Between a soft lithium pouch cell and the circuit board above it, something must keep solder joints off the pouch. The cell's top is 37 × 30 mm. The board is 33.2 × 18 mm, centred 2.2 mm from the cell's middle toward one end, and tilted by 13 degrees about its length so that one long edge rests on this part. Its joints reach 15.7 mm either way along the board and 8.1 mm either way across it. The nearest, cut flush, have their centres only 0.4 mm above the pouch. A foam pad sticks on top. Twelve a year are needed, one in each small robot.

With 0.4 mm under the nearest joints, the barrier has to be thin, and it must not be pierced by a flush-cut joint or the board's edge. Clear self-adhesive acetate 0.1 mm thick leaves 0.3 mm of air under their centres and stays put on the pouch.

It is 34 mm long and 18 mm wide, and its middle lies 1 mm from the board's, away from the end nearer the cell's edge. That covers the joints by about 0.3 mm at that end and 2.3 mm at the other, and reaches under the board's resting edge. The board is 33.2 mm long and the film's corners are rounded, so a film of 32 mm, centred under the board, would leave about 1 mm of the board's edge past it at each end. At the end nearer the cell's edge that much still stands past the film, but there the corner hangs past the cell. At the other the corner would lie only 0.1 mm above bare pouch, where a push on the board could drive it in. So the extra 2 mm are all at that other end, where the film ends 18 − 16.6 = 1.4 mm past the board. The end nearer the cell's edge is 2.2 + 16 = 18.2 mm from the cell's middle. That is within the cell's outline, which ends at 18.5 mm, although the board sits off centre. The corners are rounded to 1 mm so that they don't peel. A laser cuts it from sheet with no die.

The model, in build123d:

```python
"""Insulating film."""

from build123d import *

FILM = (34, 18, 0.1)  # clear insulating tape under the controller, which keeps its solder joints and its corner off the soft pouch
FILM_SHIFT = -1  # from the board's middle, so that the other end stays within the cell

with BuildPart() as film:
    with BuildSketch():
        with Locations((FILM_SHIFT, 0)):
            RectangleRounded(FILM[0], FILM[1], 1)
    extrude(amount=FILM[2])

result = film.part
```
